Neighbouring motor modules meet end to end, and the electrical link between them crosses the joint. This part keeps dust and water jets out of it (IP65).

- The end faces stand 0.5 mm apart when the modules are screwed down.
- Both faces have the same outline, in millimetres in from the outer edge and above or below the middle plane: (0, 11.05), (35, 11.05), (35, 11.85), (41, 15.3), (78, 15.3), (82.25, 19.55), (96, 19.55).
- A guide rail lies against the outer edge and movers pass close over the top, so nothing may stand out of the joint.
- Each face has a 32 x 10 mm opening with R1.5 corners, centred 65 mm in at mid-height, which must stay free.
- Each face is flat but for two pockets 1.5 mm deep, with sunk screw heads in them. They reach from 0 to 11.3 mm and from 28.7 to 40.5 mm in, and 9.55 mm above and below the middle plane.
- It goes on before the second module is pushed up, and must stay in place meanwhile.
- Yearly need: 1,200.

Apart from the pockets, the joint is a flat gap with a complicated outline, so a flat gasket cut from sheet covers it in one piece. I choose closed-cell EPDM sponge: it takes up unevenness at low force and does not soak up water. A self-adhesive back holds it on the first module.

The sheet is 0.8 mm thick. In the 0.5 mm gap it is squeezed by 0.3 mm, or 38%. Over the pockets it is hardly squeezed; what seals the link is the flat land round the opening, which is at least 8.5 mm wide. Solid rubber of that thickness would push the modules apart before their screws were tight.

The outline stays at least 0.2 mm inside the module's, measured in height and across, which gives the squeezed foam room before it reaches the rail or the movers' path. The opening repeats the modules' own, 32 x 10 mm with R1.5 corners. The shape is symmetrical about the middle plane. A simple cutting die makes both outlines in one stroke.

CAD program (FreeCAD, mm):

```python
"""Joint gasket, drawn lying flat.

x = 0 is the modules' outer edge, and inward is negative; y is the height from their middle plane; z is the sheet's thickness.
"""

import FreeCAD as App
import Part
from FreeCAD import Vector

MODULE_U = -96
COIL_Z, SENSOR_Z, FOOT_Z = 22.1 / 2, 15.3, 39.1 / 2
LIP_U, TERRACE_U, RISER_U = -35, -41, -78
GASKET_T = 0.8
LINK_U = -65
LINK_WINDOW = (32, 10)
UP = Vector(0, 0, 1)


def plan(points, z=0):
    """A sketch seen from above."""
    return Part.Face(Part.makePolygon([Vector(x, y, z) for x, y in points + points[:1]]))


def mirrored(points):
    return [(a, -b) for a, b in reversed(points)]


RISE = FOOT_Z - SENSOR_Z
COVER_FACE = [(LIP_U, COIL_Z), (LIP_U, COIL_Z + 0.8), (TERRACE_U, SENSOR_Z), (RISER_U, SENSOR_Z), (RISER_U - RISE, FOOT_Z), (MODULE_U, FOOT_Z)]

upper = [(min(max(u, MODULE_U + 0.2), -0.2), z - 0.2) for u, z in [(0, COIL_Z), *COVER_FACE[:1], *COVER_FACE[2:]]]
gasket = plan(upper + mirrored(upper)).extrude(UP * GASKET_T)

width, length = LINK_WINDOW
window = Part.makeBox(width, length, GASKET_T, Vector(LINK_U - width / 2, -length / 2, 0))
uprights = [e for e in window.Edges if e.BoundBox.ZLength > GASKET_T / 2]
window = window.makeFillet(1.5, uprights)

result = gasket.cut(window)
Part.show(result)
```
